- Holds a tilting rotor ahead of a survey drone's left wing; comes off for repair.
- Datum: middle of the tilt axis; mm aft, up and sideways.
- Rotor fork: flat back 53 × 24 at 21 aft, four M3 screws at ±13 sideways, ±6.5 up.
- Wing: leading edge 100 aft, 12 below, swept 4°; chord 237, 12.5% thick, 3% camber. Two flat seats underneath, 9 wide, 11 either side, 111 to 149 aft, 21.6 below, with M3 threads at 140 aft.
- A block 23.4 × 14 on the leading edge, centred 7.5 below, starts 99 aft. Two plugs stick 12.5 forward from it.
- Leads: 4.4 and 2 mm, to leave underneath through a grommet for a 15 mm hole in a 1 mm wall.
- Loads at the datum: 24 N up or forward; 30 N down from a hand.
- Outdoors, 60 a year.

This is a bracket, a cable duct and a fairing at once, so I make it one hollow beam in sintered PA12 with 1 mm walls. It starts 50 mm wide behind the fork, narrows to 32 mm, and widens to 44 mm where it wraps the leading edge. Ahead of the wing, the 34 × 36 mm box sees at most 30 N × 88 mm, or about 2 MPa.

The saddle is the harder part, because the wing cuts the beam in two. Under the rotor's lift the lower jaw presses up on its seats, and the upper jaw presses down on the wing farther aft. For a hand pressing down, a 1.5 mm bulkhead stands on the leading-edge block. Two gussets tie the lower jaw into the side walls, which are thicker there.

Two M3 screws from below draw the arm on to its seats, through 4.4 mm of solid nylon. The fork's screws go into threaded inserts, with bosses on the top and bottom walls. The leads turn down through a 15 mm hole before they reach the fork.

CAD program (CadQuery, mm):

```python
"""Left motor arm.

x runs outboard from the drone's middle, y aft, and z up from the wing's chord plane; the middle of the tilt axis is at (371, 247, 12).
"""

import math
import cadquery as cq

EDGE_R = 0.6  # trailing edges
BOND = 0.1  # gap between the saddle and the wing's skin
LEAD_IN = 0.5  # chamfer that leads the wing's block in under the bulkhead
# The wing's section. Each line is (y at x = 0, sweep); thickness and camber are shares of the chord.
WING_LEADING = (321.5, 4)
WING_TRAILING = (617, -5)
WING_THICKNESS = 0.125
WING_CAMBER = 0.03
INNER_SEAM = 344
PANEL_JOINT = 396
MOTOR_DUCT_Z = 4.5
ARM_X, PIVOT_Y, PIVOT_Z = 371, 247, 12
FORK_HALF = 26.5
FORK_H = 24
FORK_BACK = 21
ARM_FRONT = PIVOT_Y + FORK_BACK
ARM_ROWS = [(ARM_FRONT, 47, 50, 0, 24, 1.5), (287, 29, 32, -2, 25, 1.5), (335, 31, 34, -10, 26, 2), (349, 33, 44, -13, 26, 10), (377, 33, 44, -14, 26, 7), (398, 34, 37, -14, 23, 2)]
ARM_WALL = 1
ARM_ROOM_END = 366
ARM_SCREW_Y = 387
ARM_SCREW_X = 11
ARM_SCREW_Z = -9.6
ARM_ROOM_HALF = 19.3  # the side walls thicken where the saddle forks round the leading edge
ARM_SEAT_Y, ARM_SEAT_W = (358, 396), 9  # two flat rails under the wing
ARM_BOSS_Y, ARM_BOSS = (346, 362), (23.4, 14)  # on the leading edge: it pilots the arm and holds its two connectors
ARM_BULKHEAD_Y = (346.5, 348)  # stands on the boss, and bears the arm's downward loads
ARM_GUSSET_X, ARM_GUSSET_Y, ARM_GUSSET_TOP = 13.5, 328, 5  # carry the lower jaw into the side walls
GROMMET_Y = 302
GROMMET_D = 15
FORK_SCREWS = [(x, z) for x in (13, -13) for z in (6.5, -6.5)]
M3_FREE = 3.4
INSERT_D = 4
INSERT_L = 5
FAR = 1500


def about(half, middle=0):
    return middle - half, middle + half


def block(x, y, z):
    """A box between limits."""
    size = [max(v) - min(v) for v in (x, y, z)]
    return cq.Workplane(origin=(min(x), min(y), min(z))).box(*size, centered=False)


def prism(corners, span):
    """A polygon in y and z, extruded between two values of x."""
    return cq.Workplane("YZ", origin=(min(span), 0, 0)).polyline(corners).close().extrude(max(span) - min(span))


def diamond(x, y, half):
    """A square on its corner."""
    return [(x - half, y), (x, y - half), (x + half, y), (x, y + half)]


def swept(line, x):
    return line[0] + x * math.tan(math.radians(line[1]))


def foil_point(leading, trailing, q):
    """A point of the four-digit section: q runs from 1 at the upper trailing edge through 0 at the nose to -1."""
    chord, t = trailing - EDGE_R - leading, q * q
    half = 5 * WING_THICKNESS * chord * (0.2969 * abs(q) - 0.126 * t - 0.3516 * t**2 + 0.2843 * t**3 - 0.1036 * t**4) + EDGE_R * t
    mean = WING_CAMBER * chord * (1 - ((t - 0.4) / (0.4 if t < 0.4 else 0.6)) ** 2)
    return cq.Vector(0, leading + chord * t, mean + math.copysign(half, q))


def foil_section(x, grow):
    """The section at x, grown all round."""
    leading, trailing = swept(WING_LEADING, x), swept(WING_TRAILING, x)
    shares = [(math.sin(math.pi * k / 24) + k / 12) / 2 for k in range(-12, 13)]
    points = []
    for q in (-share for share in shares):
        run = (foil_point(leading, trailing, q - 1e-4) - foil_point(leading, trailing, q + 1e-4)).normalized()
        points.append(foil_point(leading, trailing, q) + cq.Vector(x, run.z * grow, -run.y * grow))
    skin = cq.Edge.makeSpline(points, parameters=shares)
    return cq.Wire.assembleEdges([skin, cq.Edge.makeLine(points[-1], points[0])])


def foil_body(inner, outer, grow):
    return cq.Workplane(obj=cq.Solid.makeLoft([foil_section(x, grow) for x in (inner, outer)], True))


def arm_section(y, top_width, width, bottom, top, shoulder, inset=0):
    a, b, low, high = top_width / 2 - inset / 2, width / 2 - inset, bottom + inset, top - inset
    side = [(b - 2, low), (b, low + 2), (b, high - shoulder), (min(a - inset / 2, b - 1), high)]
    corners = [(ARM_X + x, y, z) for x, z in side] + [(ARM_X - x, y, z) for x, z in reversed(side)]
    return cq.Wire.makePolygon([cq.Vector(*p) for p in corners], close=True)


def arm_room():
    """The hollow inside the arm."""
    low = ARM_ROWS[-1][3]
    room = cq.Workplane(obj=cq.Solid.makeLoft([arm_section(*row, ARM_WALL) for row in ARM_ROWS[:-1]], True))
    room = room.intersect(block(about(ARM_ROOM_HALF, ARM_X), (ARM_FRONT + 2, ARM_ROOM_END), about(FAR)))
    for x, z in FORK_SCREWS:  # each insert's boss stands on the top or the bottom wall
        way = math.copysign(1, z)
        room = room.cut(block(about(INSERT_D, ARM_X + x), (ARM_FRONT, ARM_FRONT + INSERT_L + 2), (PIVOT_Z + z - way * INSERT_D, PIVOT_Z + way * FORK_H)))
    room = room.cut(block(about(FAR), (ARM_SEAT_Y[0] - 3, FAR), (low, 0)))
    room = room.cut(block(about(FAR), ARM_BULKHEAD_Y, (0, FAR)))
    gusset = [(ARM_GUSSET_Y, low), (ARM_GUSSET_Y, low + 5), (ARM_BULKHEAD_Y[0], ARM_GUSSET_TOP), (ARM_ROOM_END, ARM_GUSSET_TOP), (ARM_ROOM_END, low)]
    for side in (1, -1):
        room = room.cut(prism(gusset, (ARM_X + side * ARM_GUSSET_X, ARM_X + side * FORK_HALF)))
    return room.cut(foil_body(INNER_SEAM, PANEL_JOINT, BOND + ARM_WALL))


def grommet_hole():
    """On the sloping underside of the left arm."""
    (front, _, _, high, *_), (back, _, _, low, *_) = ARM_ROWS[1:3]
    slope = (low - high) / (back - front)
    underside = cq.Plane(origin=(ARM_X, GROMMET_Y, high + slope * (GROMMET_Y - front)), xDir=(1, 0, 0), normal=(0, -slope, 1))
    return cq.Workplane(underside).workplane(offset=-1).circle(GROMMET_D / 2).extrude(4)


def motor_arm():
    """A hollow beam whose saddle wraps the wing's leading edge. Two screws draw it on to its seats, and it comes off with its motor."""
    low = ARM_ROWS[-1][3]
    boss_x = about(ARM_BOSS[0] / 2 + 0.2, ARM_X)
    arm = cq.Workplane(obj=cq.Solid.makeLoft([arm_section(*row) for row in ARM_ROWS], True))
    arm = arm.union(prism([(335, low + 4.5), (ARM_SEAT_Y[0], low - 6), (ARM_SCREW_Y - 3, low - 6), (ARM_SEAT_Y[1], low + 1)], about(2, ARM_X)))  # stiffens the lower jaw
    arm = arm.cut(arm_room())
    arm = arm.cut(foil_body(INNER_SEAM, PANEL_JOINT, BOND))
    for x in about(ARM_SCREW_X, ARM_X):
        arm = arm.cut(block(about(ARM_SEAT_W / 2 + 0.2, x), (ARM_SEAT_Y[0] - 0.3, FAR), (ARM_SCREW_Z, -5)))
    arm = arm.cut(block(boss_x, (ARM_BOSS_Y[0] - 5, FAR), about(ARM_BOSS[1] / 2 + 0.2, MOTOR_DUCT_Z)))
    arm = arm.cut(block(boss_x, (ARM_BULKHEAD_Y[1], ARM_ROOM_END), about(ARM_BOSS[1] / 2, PIVOT_Z)))  # open behind the bulkhead
    arm = arm.cut(prism(diamond(ARM_BULKHEAD_Y[1], MOTOR_DUCT_Z + ARM_BOSS[1] / 2 + 0.2, LEAD_IN), boss_x))  # leads the boss in

    front = cq.Workplane("XZ", origin=(ARM_X, ARM_FRONT, PIVOT_Z))
    arm = arm.cut(front.pushPoints(FORK_SCREWS).circle(INSERT_D / 2).extrude(-(INSERT_L + 1)))
    arm = arm.cut(front.circle(14 / 2).extrude(-10))
    screws = cq.Workplane(origin=(ARM_X, ARM_SCREW_Y, 0)).pushPoints([(x, 0) for x in about(ARM_SCREW_X)])
    arm = arm.cut(screws.circle(M3_FREE / 2).extrude(-20))
    return arm.cut(grommet_hole())


result = motor_arm()
```
